This part carries the electronics inside the carriage of a cutting machine. Zero is midway between the front rollers; x runs rearward, y across.

It rests on four M4 posts, 8 above the base, at (60, ±116), (241, -103) and (190, 25). It holds:
- a power supply, 215 x 115, M4 threads at x 22.5 and 72.5, y ±75;
- two drivers, 118 x 34, at (174, -123) and (174, -83), holes ±55 in x;
- a board, 100 x 80, at (166, -20), holes ±45 and ±35;
- a board, 30 x 90, at (125, 73), holes ±40 in y.

The boards sit 8 up, on M3. Keep clear of roller nuts of radius 11 at (0, ±132.5), of a swinging motor plate beyond x 142 and y 34, and of its spring bracket at x 230 to 260, y -32 to 34. The load is under 2 kg. 300 a year.

Everything lies in one plane, so a flat laser-cut sheet does the job without a bend. I use 1.5 mm galvanised steel: it needs no paint, and its bare surface stays conductive under the supply's feet.

The outline follows the free floor. It spans x -13 to 248 and y -144 to 126. The two front corners stop at y ±112, which leaves over 9 to the roller nuts. One corner is cut away beyond x 141 and y 32 for the swinging motor, and the rear edge steps in to x 222 beside the spring bracket.

The supply has threads of its own, so its four holes are 4.5 clearance, screwed from below. The drivers get 5.4 holes for pressed-in M4 nuts and the boards 4.2 holes for pressed-in M3 standoffs. Those can be fitted from above, with no loose nuts under the tray, and the whole tray can be loaded on the bench.

CAD program (build123d, mm):

```python
"""Tray."""

from build123d import *

CLEAR = {2: 2.4, 3: 3.4, 4: 4.5, 5: 5.5, 6: 6.6, 8: 9}
CLINCH_HOLE = {3: 4.2, 4: 5.4}


def corners(x, y):
    return [(-x, -y), (x, -y), (x, y), (-x, y)]


SHEET = 1.5
TRAY_OUTLINE = [(-13, -112, 4), (30, -112, 2), (30, -144, 4), (248, -144, 4), (248, -62, 4), (222, -62, 2), (222, 32, 4), (141, 32, 2), (141, 126, 4), (30, 126, 4), (30, 112, 2), (-13, 112, 4)]
TRAY_SCREWS = [(60, -116), (60, 116), (241, -103), (190, 25)]
SUPPLY_AT, SUPPLY_SCREWS = (47.5, 0), corners(75, 25)
DRIVER_AT = [(174, -123), (174, -83)]
DRIVER_SCREWS = (-55, 55)
BOARD_AT = (166, -20)
BOARD_SCREWS = corners(45, 35)
DIVIDER_AT = (125, 73)
DIVIDER_SCREWS = [(0, -40), (0, 40)]


def outline(points, plane=Plane.XY):
    """A closed outline; a point's third number rounds that corner."""
    with BuildSketch() as sketch:
        Polygon(*[p[:2] for p in points], align=None)
        for x, y, r in (p for p in points if len(p) == 3):
            fillet(sketch.vertices().sort_by_distance((x, y, 0))[0], r)
    face = sketch.face()
    return plane * (face if face.normal_at().Z > 0 else -face)


with BuildPart() as tray:
    with BuildSketch():
        add(outline(TRAY_OUTLINE))
        with Locations(TRAY_SCREWS + [(SUPPLY_AT[0] + y, x) for x, y in SUPPLY_SCREWS]):
            Circle(CLEAR[4] / 2, mode=Mode.SUBTRACT)
        with Locations(DRIVER_AT), Locations([(x, 0) for x in DRIVER_SCREWS]):
            Circle(CLINCH_HOLE[4] / 2, mode=Mode.SUBTRACT)
        for at, screws in ((BOARD_AT, BOARD_SCREWS), (DIVIDER_AT, DIVIDER_SCREWS)):
            with Locations(at), Locations(screws):
                Circle(CLINCH_HOLE[3] / 2, mode=Mode.SUBTRACT)
    extrude(amount=SHEET)

result = tray.part
```
